The top of a cleaning robot's bumper is a 3 mm plastic shell, cut away round a laser scanner, and this part finishes and stiffens the cut's edge. In mm from the centre line and from a line 3 mm behind the robot's foremost edge, the cut's front edge runs across at y = 80 between x = ±112, and its sides run back to (±135, 170). Two M5 screws at (±132, 97) hold the shell down on a 6.35 mm steel carrier, which is bonded to its underside and ends 2 mm ahead of the cut's front edge and 5 to 8 mm outside its sides. The bumper's top is 165 mm above the floor; the scanner looks out from 190 mm upward. The scanner's body begins at y = 108, and in a collision the bumper moves back by 24 mm toward it. Water and knocks are to be expected. 300 a year.

A flat U follows the cut on three sides, laser-cut from 2.28 mm aluminium sheet and powder-coated against the wet. Lying on the shell, it reaches 167 mm, well under the scanner's view.

- **Inner edge:** flush with the cut. After 24 mm of travel it stands at y = 104, 4 mm short of the scanner, so it must not reach further in.
- **Front bar:** 12 mm wide. It joins the two sides and shields the plastic's edge ahead of the scanner from knocks. The steel carrier below already backs that plastic to within 2 mm of the cut.
- **Side arms:** about 29 mm wide where they leave the bar and 26 mm at their ends, which leaves about 10 mm of metal outside each screw hole. They run back to the end of the cut's sides.
- **Holes:** 5.5 mm on the shell's own two screws. The rim needs no screws of its own, and spreads their heads' pressure over the plastic.

The part in FreeCAD (millimetres):

```python
"""Lidar rim. Edges the bumper's cut-out, under its two screws.
x and y are the brief's; z = 0 is the top of the shell, 165 above the floor."""

import FreeCAD as App
import Part
from FreeCAD import Vector

BUMPER_CUTOUT, BUMPER_SCREW = [(112, 80), (135, 170), (225, 170), (225, 260)], (132, 97)
GAUGE = 2.28
CLEAR = {3: 3.4, 5: 5.5, 6: 6.6, 8: 9, 10: 11, 12: 13.5}  # holes for screws


def flip(point, side=-1):
    return (side * point[0], *point[1:])


def around(points):
    """A symmetric outline from its left half."""
    return [*points, *(flip(p) for p in reversed(points) if p[0])]


def pairs(*points):
    return [flip(p, side) for p in points for side in (1, -1)]


def holes(spots, diameter):
    return [(p[0], p[1], diameter) for p in spots]


def plate(edge, thickness, bores, radius):
    """A flat piece on z = 0; edge is its corners, bores are (x, y, diameter)."""
    corners = [Vector(x, y, 0) for x, y in edge]
    flat = Part.Face(Part.makePolygon([*corners, corners[0]])).extrude(Vector(0, 0, thickness))
    upright = [e for e in flat.Edges if e.BoundBox.ZLength > thickness / 2]
    flat = flat.makeFillet(radius, upright)
    return flat.cut([Part.makeCylinder(d / 2, thickness + 2, Vector(x, y, -1)) for x, y, d in bores])


(x0, front), (x1, back) = BUMPER_CUTOUT[:2]

result = plate(around([(x0 + 26, front - 12), (x1 + 26, back), (x1, back), (x0, front)]), GAUGE, holes(pairs(BUMPER_SCREW), CLEAR[5]), 5)
Part.show(result)
```
